- Forms one long edge of the top opening of a welded steel equipment hull on a tracked carrier. The lid's foam seal lies on it.
- Datum: centre of the opening, on the top face of the hull's end lips.
- The hull side's inner face is at y = 365. The end lips are 3 mm thick and stop at x = ±470; the seal must run on from them without a step.
- Six lid screws at x = ±80, ±240 and ±400, y = 352. They go into sealed M6 inserts with a 9 mm body, a 13 mm head and a grip of 0.5 to 3 mm.
- The outermost battery's side stands at y = 344. It is raised, moved 10 mm inward and lifted out, so keep everything inside y = 336 open.
- Rain and mud outside; only the seal's pressure as load.
- 120 a year.

The seal needs a flat land, level with the 3 mm lips, that the inserts can grip. So this is a plain strip of 3 mm S235, laser-cut with its holes, welded to the hull side and powder-coated with the hull. No fold is needed, because the hull side stiffens it along its whole length.

It is 940 mm long and fills the gap between the lips. The seal crosses the joint at each end, and rain would run through an open joint under the foam, so both ends must also be welded to the lips and ground flush before the powder coat. Its 26 mm width puts the screw line in the middle, with 8.5 mm of steel on each side of a 9 mm hole and foam on both sides of the insert's head. Its inner edge comes to y = 339. That overhangs the seated battery by 5 mm, but once the battery has moved inward by 10 it passes with nearly 5 mm to spare.

The part in CadQuery (millimetres):

```python
"""Cover strip. Its origin is its own middle, at half thickness: x = 0, y = 352, z = -1.5 from the brief's datum."""

import cadquery as cq

RIVET_D = 9
TUB_T = 3
TUB_X = 500
TUB_LIP = 30
STRIP_W = 26
STRIP_SCREW_XS = (-400, -240, -80, 80, 240, 400)

STRIP_SCREWS = [(x, 0) for x in STRIP_SCREW_XS]


def make_cover_strip():
    return (
        cq.Workplane("XY")
        .rect(2 * (TUB_X - TUB_LIP), STRIP_W)
        .pushPoints(STRIP_SCREWS)
        .circle(RIVET_D / 2)
        .extrude(TUB_T / 2, both=True)
    )


result = make_cover_strip()
```
